When an AGV reverses at 0.15 m/s its scanner can't see behind, so contact has to stop it. This part is the soft contact element, one at each end of the vehicle. Distances are outward from the end panel.

- It is held by an aluminium rail, 44 mm high, whose front is at 17 mm. The rail's mouth is 30 mm high between lips 2 mm thick, and behind them it is 38 mm high.
- A tape switch, 14 x 4 mm, runs along the full length and must be replaceable. It should close within the first 5 mm of a push.
- After it closes, the laden vehicle (169 kg) still travels up to 25 mm. Whoever is touched must not meet anything hard in that distance.
- End caps stand 354 mm apart.
- It may reach out to 75 mm.
- Indoor floors, occasional scuffs; 240 pieces a year.

The switch has to close early, and the part must then go on yielding for 25 mm. I separate the two jobs along the depth of one hollow EPDM profile, which is extruded and cut to 354 mm.

The front is a soft nose with a 2 mm wall, reaching out to 69 mm. Inside it a 3 mm rib stands just off the tape switch. Behind the switch is a 3 mm bed, so even a light push pinches the tape between rib and bed. Two small ridges keep the tape in line, and its slot is 4.4 mm deep, so a new tape slides in from the end.

Behind the bed lies a second hollow, 33.8 mm deep, with 2.5 mm walls and a 2.5 mm web along the middle. The web holds the bed up while the switch closes, then folds and lets the nose travel on. Folded double, web and walls take up at least 5 mm of the depth, which leaves at most 28.8 mm for the 25 mm needed. With the nose at 63 mm the hollow would be 27.8 mm deep and leave 22.8 mm, which misses the 25 mm by 2.2 mm. The 25 mm still has to be tested, and so does whether the longer, weaker web holds until the switch has closed. The end caps must reach as far as the nose: their designer is asked to draw them out to 69 mm too, 6 mm further than for a 63 mm nose, with their hollow and the slot for the tape's lead.

A 37 mm foot, 3 mm thick, slides in behind the rail's lips, with a 29.4 mm neck in the mouth. The bumper needs no screws along its length.

The model, in OpenSCAD:

```openscad
// Bumper.

$fn = 192;

BODY_Y = 262;
CORNER_R = 77;
PANEL_HALF = BODY_Y - CORNER_R;
BUMPER_H = 44;
BUMPER_OUT = 69;
BUMPER_NOSE = 38;
BUMPER_CAP = 8;
BUMPER_LENGTH = 2 * (PANEL_HALF - BUMPER_CAP);
RAIL_DEPTH = 17;
RAIL_WALL = 3;
RAIL_LIP = 2;
RAIL_MOUTH = 30;
STRIP_X = 58;  // leaves a hollow of 33.8 behind the bed: 25 of travel, and room for the folded rubber
STRIP_SIZE = [4, 14];
RUBBER_WALL = 3;
STRIP_PLAY = 0.2;
NOSE_WALL = 2;
BUMPER_WEB = 2.5;
SIDES = [-1, 1];

module bumper_outline(start, inset = 0) {
    half = BUMPER_H / 2 - inset;
    centre = BUMPER_OUT - BUMPER_NOSE;
    steps = $fn / 2;
    polygon(concat(
        [[start, half], [start, -half]],
        [for (i = [0:steps]) let (a = -90 + 180 * i / steps)
            [centre + (BUMPER_NOSE - inset) * cos(a), half * sin(a)]]
    ));
}

// The soft nose presses the tape switch with a rib against a bed. The web behind the bed bears that, and folds only after the switch has closed.
module bumper_section() {
    neck = RAIL_MOUTH - 0.6;
    foot = BUMPER_H - 2 * RAIL_WALL - 1;
    bed = STRIP_X - (STRIP_SIZE[0] / 2 + STRIP_PLAY);
    rib = STRIP_X + (STRIP_SIZE[0] / 2 + STRIP_PLAY);

    difference() {
        union() {
            bumper_outline(RAIL_DEPTH);
            translate([RAIL_DEPTH - RAIL_LIP - 0.3, 0]) {
                translate([0, -neck / 2]) square([RAIL_LIP + 1, neck]);
                translate([-RUBBER_WALL, -foot / 2]) square([RUBBER_WALL, foot]);
            }
        }
        // hollow behind the bed, split by the web
        difference() {
            intersection() {
                bumper_outline(RAIL_DEPTH + NOSE_WALL, BUMPER_WEB);
                square([2 * (bed - RUBBER_WALL), BUMPER_H], center = true);
            }
            square([2 * bed, BUMPER_WEB], center = true);
        }
        // hollow in the nose, with the strip's side guides and the rib
        difference() {
            bumper_outline(RAIL_DEPTH, NOSE_WALL);
            square([2 * bed, BUMPER_H], center = true);
            for (s = SIDES)
                translate([bed, s * (STRIP_SIZE[1] / 2 + STRIP_PLAY + NOSE_WALL / 2)])
                    square([STRIP_SIZE[0], NOSE_WALL], center = true);
            translate([rib, -RUBBER_WALL / 2]) square([BUMPER_NOSE, RUBBER_WALL]);
        }
    }
}

rotate([90, 0, 0])
    linear_extrude(BUMPER_LENGTH, center = true)
        bumper_section();
```
